The forearm rests in this piece while a worn frame holds a load for it. One is needed on each arm, twenty a year in all. Datum: the frame link's middle plane, at the height of the cuff's centre.

- The link is 32 mm deep from front to rear. Its inner half stops 16.8 mm above datum; its outer half runs on to 16.5 mm below.
- Four M4 screws come through the link from outside, on a 17 mm square, and reach 6 mm past the middle plane.
- The forearm is up to 220 mm round. Its centre lies 63 mm inboard of the middle plane.
- The arm must go in from the front and the inner side.
- Hook-and-loop tape, 20 mm wide, closes the opening.
- The forearm presses rearward with 106 N.
- It touches skin or a thin sleeve, and sweat.

A half ring lets the arm in and still supports it from behind. Turned by 45 degrees, it opens forward and inward. The inside is 80 mm across, or 251 mm round, which leaves room for a sleeve round a 220 mm forearm.

The ring is 10 mm thick and 33 wide. Where it leaves the root, 106 N at about 42 mm bends it with 4.5 N m, or 8 MPa on a section modulus of 550 mm³. PA12 carries that, and powder printing needs no mould.

The root is a block as deep as the link, for a broad seat against the 106 N x 63 mm = 6.7 N m that twists it on its screws. M4 heat-set inserts take the screws, since threads cut in nylon wear when a cuff is changed.

Slots of 23 by 4.5 mm near both tips take the tape, with chamfered mouths. The shape is symmetrical about its mid-height, so turned over it fits the other arm.

The part in FreeCAD (millimetres):

```python
"""Cuff."""

import math

import FreeCAD as App
import Part
from FreeCAD import Vector

SLOT_EDGE = 1.5
LUG_R = 16
LINK_D = 2 * LUG_R
CUFF_R, CUFF_T, CUFF_W, CUFF_REACH, CUFF_TURN = 40, 10, 33, 63, 45
CUFF_SLOT_L, CUFF_SLOT_W, CUFF_SLOT_AT = 23, 4.5, 9.5     # for 20 mm hook-and-loop tape; degrees from the ends
CUFF_SCREWS = 17
CUFF_INSERT_DEPTH = 8.7


def rim(part, axis):
    """The edges of a part's two outermost faces along an axis."""
    faces = sorted(part.Faces, key=lambda f: f.CenterOfMass.dot(axis))
    return faces[0].Edges + faces[-1].Edges


def strap_slot(length, width, depth, edge):
    """A slot through a wall from y = 0 to depth, long in z, with chamfered mouths."""
    sections = []
    for y, flare in ((-3, 3 + edge), (edge, 0), (depth - edge, 0), (depth + 3, 3 + edge)):
        x, z = width / 2 + flare, length / 2 + flare
        sections.append(Part.makePolygon([
            Vector(-x, y, -z), Vector(x, y, -z), Vector(x, y, z), Vector(-x, y, z), Vector(-x, y, -z)]))
    return Part.makeLoft(sections, True, True)


def cuff(seat):
    """The root ends at x = 0, and its inserts begin at the seat. Turned over, the same cuff serves the other arm."""
    centre = Vector(-CUFF_REACH, 0, 0)
    outer_r = CUFF_R + CUFF_T

    def at(radius, degrees):
        a = math.radians(degrees)
        return centre + Vector(radius * math.cos(a), radius * math.sin(a), -CUFF_W / 2)

    start, end = CUFF_TURN - 90, CUFF_TURN + 90
    lug = math.degrees(math.asin(LINK_D / 2 / outer_r))
    root_low = Vector(0, -LINK_D / 2, -CUFF_W / 2)
    root_high = Vector(0, LINK_D / 2, -CUFF_W / 2)
    profile = Part.Wire([
        Part.Arc(at(outer_r, start), at(outer_r, (start - lug) / 2), at(outer_r, -lug)).toShape(),
        Part.LineSegment(at(outer_r, -lug), root_low).toShape(),
        Part.LineSegment(root_low, root_high).toShape(),
        Part.LineSegment(root_high, at(outer_r, lug)).toShape(),
        Part.Arc(at(outer_r, lug), at(outer_r, (lug + end) / 2), at(outer_r, end)).toShape(),
        Part.LineSegment(at(outer_r, end), at(CUFF_R, end)).toShape(),
        Part.Arc(at(CUFF_R, end), at(CUFF_R, CUFF_TURN), at(CUFF_R, start)).toShape(),
        Part.LineSegment(at(CUFF_R, start), at(outer_r, start)).toShape(),
    ])
    part = Part.Face(profile).extrude(Vector(0, 0, CUFF_W))

    tips = [e for e in part.Edges
            if e.BoundBox.ZLength > CUFF_W / 2 and abs(e.CenterOfMass.y) > LINK_D / 2 + 1]
    part = part.makeChamfer(SLOT_EDGE, rim(part, Vector(0, 0, 1)) + tips)

    slot = strap_slot(CUFF_SLOT_L, CUFF_SLOT_W, CUFF_T, 1)
    for side in (1, -1):
        angle = CUFF_TURN - 90 + side * (90 - CUFF_SLOT_AT)
        place = (App.Placement(centre, App.Rotation(Vector(0, 0, 1), angle))
                 * App.Placement(Vector(0, CUFF_R, 0), App.Rotation()))
        part = part.cut(slot.transformed(place.toMatrix()))

    for y in (-CUFF_SCREWS / 2, CUFF_SCREWS / 2):      # M4 heat-set inserts
        for z in (-CUFF_SCREWS / 2, CUFF_SCREWS / 2):
            part = part.cut(Part.makeCylinder(2.5, CUFF_INSERT_DEPTH, Vector(seat, y, z), Vector(-1, 0, 0)))
    return part.removeSplitter()


result = cuff(0)
Part.show(result)
```
